- 1,800 a year, for the side racks of a rice transplanter.
- Each carries one spare seedling mat, 280 × 580 mm and 22 mm thick, wet and soft, with leaves 120 mm high. A person lifts the mat out by its ends.
- Origin: the middle of the seat on the supports; x along the mat, z up.
- Supports: two square tubes, 25 mm wide, along y at x = ±177.5, with tops at z = 0. They end at y = 160. Each has 3.8 mm fixing holes at y = ±130.
- Two upright tubes stand at the same x; their near faces are at y = −224.
- The next rack's tubes begin 360 mm above.
- Load: 400 N spread over the mat's area, with shaking on rough ground.
- Water must drain. Sun and rain all season.

A wet mat needs a flat floor, an edge to stop it sliding, and drainage. I mould a shallow polypropylene pan, 705 × 410 mm at the rim and 28 mm high, with 3 mm walls. The 10° sides release easily from the mould. Thirty-two openings of 30 × 44 mm drain the floor. Plain polypropylene turns brittle in the sun, so I specify a UV-stabilised grade.

The rim also makes the pan stiff. With 400 N spread over the mat and supports 355 mm apart, the bending moment is about 6.5 N·m. On a section modulus of 1,350 mm³, that is 5 MPa.

Each end has a notch 50 mm deep and 140 mm wide at its bottom. Its wall stands 3 mm higher than the mat, so hands reach the mat's ends beside the notch, not through it: on each side about 60 mm of the end is free, 55 mm from the rim's wall. The notch walls stand 590 mm apart at the floor and leave a full 580 mm mat 5 mm at each end. Notches 65 mm deep would bring the walls to 560 mm apart: the mat would be 20 mm too long to lie flat and would have to give 10 mm at each end, which harms the roots.

Four 5.5 mm holes for the screws lie outside the drain openings, in solid floor over the tubes.

The part in build123d (millimetres):

```python
"""Rack tray, moulded in UV-stabilised polypropylene."""

import math
from build123d import *

ADD = Mode.ADD
CUT = Mode.SUBTRACT
SIDES = {-1: "left", 1: "right"}
CLEAR = {3: 3.4, 4: 4.5, 5: 5.5, 6: 6.6, 8: 9, 10: 11, 12: 13.5}
ARCH_X = -1200
POST_X = -1555
ARM_SCREWS = (110, 370)
RACK_TRAY, RACK_NOTCH, TRAY_WALL = (705, 410, 28), (50, 140), 3  # a mat 580 long lies flat between the notches


def grid(xs, ys):
    return [(x, y) for x in xs for y in ys]


def both(*values):
    return sorted({s * v for v in values for s in SIDES})


def mirrored(points):
    """A half outline and its image in the x axis."""
    return [*points, *[(p[0], -p[1], *p[2:]) for p in reversed(points) if p[1]]]


def corner(a, b, c, r):
    """Start, middle and end of the arc of radius r that rounds the corner b."""
    u, v = (a - b).normalized(), (c - b).normalized()
    half = math.radians(u.get_angle(v)) / 2
    return b + u * (r / math.tan(half)), b + (u + v).normalized() * (r / math.sin(half) - r), b + v * (r / math.tan(half))


def chain_of(runs, closed=True):
    """A wire through points and three-point arcs, with straight lines between them."""
    edges = []
    for run, following in zip(runs, runs[1:] + [runs[0] if closed else None]):
        if len(run) == 3:
            edges.append(Edge.make_three_point_arc(*run))
        if following and (Vector(run[-1]) - Vector(following[0])).length > 1e-6:
            edges.append(Edge.make_line(run[-1], following[0]))
    return Wire(edges)


def face_of(runs):
    face = Face(chain_of(runs))
    return face if face.normal_at().Z > 0 else Face(chain_of([run[::-1] for run in runs[::-1]]))


def outline(points, r=0):
    """A sketch through corners (x, y) or (x, y, radius)."""
    spots, radii = [Vector(p[0], p[1]) for p in points], [p[2] if len(p) > 2 else r for p in points]
    return face_of([corner(spots[k - 1], p, spots[(k + 1) % len(spots)], radii[k]) if radii[k] else (p,) for k, p in enumerate(spots)])


def oblong(x0, x1, y0, y1, r=0):
    return outline([(x0, y0), (x1, y0), (x1, y1), (x0, y1)], r)


def centred(length, width, r=0, about=(0, 0)):
    return oblong(about[0] - length / 2, about[0] + length / 2, about[1] - width / 2, about[1] + width / 2, r)


def disc(d, about=(0, 0)):
    return Face(Wire.make_circle(d / 2, Plane((about[0], about[1], 0))))


def inset(face, by):
    return Face(face.outer_wire().offset_2d(-by, kind=Kind.INTERSECTION)) if by else face


def prism(sketches, z0, z1, mode=ADD, draft=0, on=Plane.XY):
    """Extrudes sketches from z0 to z1; with draft they narrow toward z1."""
    solids = []
    for face in sketches if isinstance(sketches, list) else [sketches]:
        face = face if face.normal_at().Z > 0 else -face
        high = abs(z1 - z0)
        solid = Solid.extrude_taper(face, (0, 0, high), draft) if draft else Solid.extrude(face, (0, 0, high))
        solids.append(on.location * Pos(0, 0, z0) * (solid if z1 > z0 else solid.mirror(Plane.XY)))
    add(solids, mode=mode)


def discs(d, spots):
    return [disc(d, p) for p in spots]


def tray_screws():
    return grid(both((ARCH_X - POST_X) / 2), both((ARM_SCREWS[1] - ARM_SCREWS[0]) / 2))


(long, wide, high), (deep, gap) = RACK_TRAY, RACK_NOTCH
end = [(long / 2, -wide / 2), (long / 2, -gap / 2 - 15), (long / 2 - deep, -gap / 2)]
plan = outline([(s * x, s * y) for s in SIDES for x, y in mirrored(end)], 16)
with BuildPart() as tray:
    prism(plan, high, 0, draft=10)
    prism(inset(plan, TRAY_WALL), high, TRAY_WALL, CUT, 10)
    prism([centred(30, 44, 4, p) for p in grid(range(-140, 141, 40), range(-81, 82, 54))], 0, TRAY_WALL, CUT)
    prism(discs(CLEAR[5], tray_screws()), 0, TRAY_WALL, CUT)

result = tray.part
```
